The tail of a survey submersible has two parallel aluminium rails, each 12 mm wide, with centres 70 mm apart. Their tops are level for 133 mm, slightly rounded off at either end, and all lengths here run aft from the front of that stretch. This piece joins the rails against racking when one wing is pushed with 100 N, gives the tail fin a seat on top, and has a cable junction of 24 x 44 mm stuck to its underside. Four straps, 3.6 x 1.2 mm, hold the fin down and pass close inside the rails at 32 and 121.5 mm. An aerial lead with a 10 mm plug comes up on the centreline at 82 mm. It works in sea water; five a year.

A flat plate across both rails does all three jobs: it is stiff in its own plane against racking, and flat on both faces for the fin and the junction. I use 3 mm 6061-T6, laser-cut and welded to the rails.

It is 88 mm wide. The rails' outer faces are 82 mm apart, so 3 mm overhang each side and leave a corner for the weld. It runs from 10 to 130 mm, within the level stretch.

The strap holes are 7 mm round and 26 mm from the centreline. They reach 0.5 mm past the rails' inner faces, so each strap can lie straight against its rail. The aerial's hole is 11 mm, which passes the 10 mm plug and then takes a split grommet. The edges are tumbled because straps and leads rub on them.

CAD program (build123d, mm):

```python
"""Deck. The origin is the middle of its underside, with y forward and z up; the y values below count from a point 70 mm ahead of the front of the rails' level stretch."""

from build123d import *

PLATE_3 = 3
DECK_W = 88
DECK_Y = (-200, -80)
FEET_Y = ((-125, -79), (-202, -181))
FOOT_TIE_X = 26
FOOT_HOLE_D = 7
AERIAL_Y = -152
AERIAL_HOLE_D = 11
FOOT_TIES = [(x, sum(span) / 2) for span in FEET_Y for x in (-FOOT_TIE_X, FOOT_TIE_X)]
DECK_MID = sum(DECK_Y) / 2

with BuildPart() as deck:
    with BuildSketch():
        RectangleRounded(DECK_W, DECK_Y[1] - DECK_Y[0], 2)
        for places, d in ((FOOT_TIES, FOOT_HOLE_D), ([(0, AERIAL_Y)], AERIAL_HOLE_D)):
            with Locations(*[(x, y - DECK_MID) for x, y in places]):
                Circle(d / 2, mode=Mode.SUBTRACT)
    extrude(amount=PLATE_3)

result = deck.part
```
